The rear bearing of a milling motor needs a seat between its steel outer ring and a plastic housing. Two rigid bearings, 140 to 155 mm further forward, already fix the spindle's line, so this seat has to forgive small misalignment. It must also let the ring slide lengthwise, because a wave washer loads it with 50 N.

From the bearing's front face: the ring is 22 mm across and 7 wide; washer and shim fill the space to 9 mm; the housing's floor is at 10.2. The housing's bore is 24.4 mm, narrowing by 0.2 toward the floor. The shaft's tail passes through with a 12 mm magnet on it, into a 14 mm hole. Expect grease, warmth and speeds up to 25,000 rpm; 20,000 are needed a year.

Rubber forgives the misalignment, and NBR stands the grease. The cup is compression moulded as a simple round piece.

The squeeze is the delicate choice: too much and the washer cannot move the ring. Housing and bearing leave 1.2 mm; I make the wall 1.29 mm at the bearing's front face. Wall and space both taper, to 1.255 and 1.173 mm at the ring's middle, so the rubber is compressed there by about 6.5 percent, and grease on the bore does the rest. The outside tapers by 0.2 mm on the diameter, like the housing's bore, so the squeeze stays even.

A 1.2 mm floor lies under the shim and keeps steel off the plastic. Its hole is 15 mm, clear of the magnet. At the front the cup stands 1.2 mm ahead of the bearing, and its bore flares there by 0.7 mm a side, which guides the bearing in when the armature is pushed home blind. The far end is chamfered to enter the housing.

The part in build123d (millimetres):

```python
"""Bearing cup. Lightly squeezed and greased, so that the wave washer can move the outer ring; both ends have a lead-in.
x runs along the spindle toward the housing's floor; the bearing's front face lies at REAR_X = 160."""

from build123d import *

REAR_BEARING = (8, 12.5, 22, 7)
TAIL_HOLE = 14
CREEPAGE = 8
STACK_X, STACK_L, HEAD_L = 62, 67, 7
STACK_END = STACK_X + STACK_L
COMM_X = STACK_END + HEAD_L
COMM_L = 16
REAR_X, WAVE_H, SHIM_T, RUBBER = COMM_X + COMM_L + CREEPAGE, 1.5, 0.5, 1.2
WAVE_X = REAR_X + REAR_BEARING[3]
CUP_FLOOR = WAVE_X + WAVE_H + SHIM_T


def turned(*points):
    """The solid of revolution about X with this outline of (x, radius)."""
    with BuildPart() as solid:
        with BuildSketch():
            Polygon(*points, align=None)
        revolve(axis=Axis.X)
    return solid.part


bore, end = REAR_BEARING[2] / 2 - 0.05, CUP_FLOOR + RUBBER
outside = bore + RUBBER + 0.1

result = turned((REAR_X, bore), (REAR_X - 1.2, bore + 0.7), (REAR_X - 1.2, outside), (end - 1, outside - 0.1), (end, outside - 0.5),
              (end, TAIL_HOLE / 2 + 0.5), (CUP_FLOOR, TAIL_HOLE / 2 + 0.5), (CUP_FLOOR, bore))
```
